We need 480 tyres a year for the outer wheels of a sewer crawler. Each sits on an aluminium rim 39 mm wide: a channel of 135 mm diameter between two flanges, each 2 mm thick and 153 mm across.

The axle turns at 48 rpm, and the crawler must make at least 25 m/min. Its belly hangs 49 mm below the axle and should pass over 40 mm of debris. The next outer wheel on the same side is 320 mm away, centre to centre.

At worst one wheel carries the whole 280 N and takes a peak torque of 20 N m. In round pipes the tyre runs on its outer edge, on wet concrete or clay with grease, oil and grit. Hirers will scrape the wheels along manhole walls.

Speed asks for at least 166 mm of diameter and debris for 178. I take 200 mm, which gives 30 m/min and 51 mm under the belly.

NBR withstands the oil and grease in sewage. It is moulded and vulcanised straight onto the rim, so there is no bead to creep or trap grit. The channel gives about 14,800 mm² of bond; 20 N m at its 67.5 mm radius is 296 N, only 0.02 MPa.

Thirty lugs, 6.5 mm deep, bite through slime. Each is 10.5 mm wide and 29 mm long at its tip, so the peak 200 N on a single lug shears it with 0.7 MPa. The gaps widen from 8.4 mm at the root to 10.4 mm at the tip, which helps both the mould and the stones to come out.

The lugs' ends slope over 5 mm, because the tyre runs on that edge in a pipe. The sidewalls stand 1.5 mm proud of the rim and take the scrapes.

CAD program (build123d, mm):

```python
"""Large tyre."""

import functools
import math
from build123d import *

LARGE_D = 200
LARGE_ROOT_D = 187
LARGE_RIM_D = 153
LARGE_SEAT_D = 135
LARGE_X = (138, 177)
LARGE_LUGS = 30
LARGE_LUG_W = 10.5
LARGE_LUG_END = 5
RIM_FLANGE = 2


def flat(z):
    return Plane.XY.offset(z)


def rounded(*corners):
    """A face through corners (x, y), or (x, y, radius) where it is rounded."""
    points, turns = [Vector(*c[:2]) for c in corners], []
    for k, (p, c) in enumerate(zip(points, corners)):
        a, b = (points[k - 1] - p).normalized(), (points[(k + 1) % len(points)] - p).normalized()
        half, r = math.radians(a.get_angle(b)) / 2, c[2] if len(c) > 2 else 0
        turns.append((p + a * r / math.tan(half), p + (a + b).normalized() * r * (1 / math.sin(half) - 1), p + b * r / math.tan(half)) if r else (p,))
    edges = []
    for here, after in zip(turns, turns[1:] + turns[:1]):
        edges += [Edge.make_three_point_arc(*here)] if len(here) == 3 else []
        edges += [Edge.make_line(here[-1], after[0])] if (here[-1] - after[0]).length > 1e-6 else []
    face = Face(Wire(edges))
    return face if face.normal_at().Z > 0 else -face


def turned(*corners, mode=Mode.ADD):
    """A body round z through corners (diameter, z) or (diameter, z, radius)."""
    revolve(Plane.XZ * rounded(*[(c[0] / 2, *c[1:]) for c in corners]), Axis.Z, mode=mode)


def tyre_bed(rim_d, seat_d, start, end):
    """The tyre's inside, from its outer side to its inner: the rim's channel."""
    return [(rim_d, end), (rim_d, end - RIM_FLANGE), (seat_d, end - RIM_FLANGE), (seat_d, start + RIM_FLANGE), (rim_d, start + RIM_FLANGE), (rim_d, start)]


def tread_gaps(count, root_d, outer_d, width_at_root, width_at_tip, start, end):
    gap = rounded((root_d / 2, -width_at_root / 2), (outer_d / 2 + 0.5, -width_at_tip / 2), (outer_d / 2 + 0.5, width_at_tip / 2), (root_d / 2, width_at_root / 2))
    with BuildSketch(flat(start - 2)) as gaps:
        with PolarLocations(0, count, 180 / count):
            add(gap)
    extrude(gaps.sketch, amount=end - start + 4, mode=Mode.SUBTRACT)


@functools.cache
def make_large_tyre():
    """Block tread, vulcanised on its rim. z runs outward along the axle, from the crawler's middle plane; the rim lies from 138 to 177."""
    start, end = LARGE_X
    gap = math.pi * LARGE_D / LARGE_LUGS - LARGE_LUG_W
    with BuildPart() as tyre:
        turned((LARGE_RIM_D + 12, start - 1.5), (LARGE_ROOT_D - 2, start - 0.5), (LARGE_D, start + LARGE_LUG_END), (LARGE_D, end - LARGE_LUG_END), (LARGE_ROOT_D - 2, end + 0.5), (LARGE_RIM_D + 12, end + 1.5),
               *tyre_bed(LARGE_RIM_D, LARGE_SEAT_D, start, end))
        tread_gaps(LARGE_LUGS, LARGE_ROOT_D, LARGE_D, gap - 2, gap, start, end)
    return tyre.part


result = make_large_tyre()
```
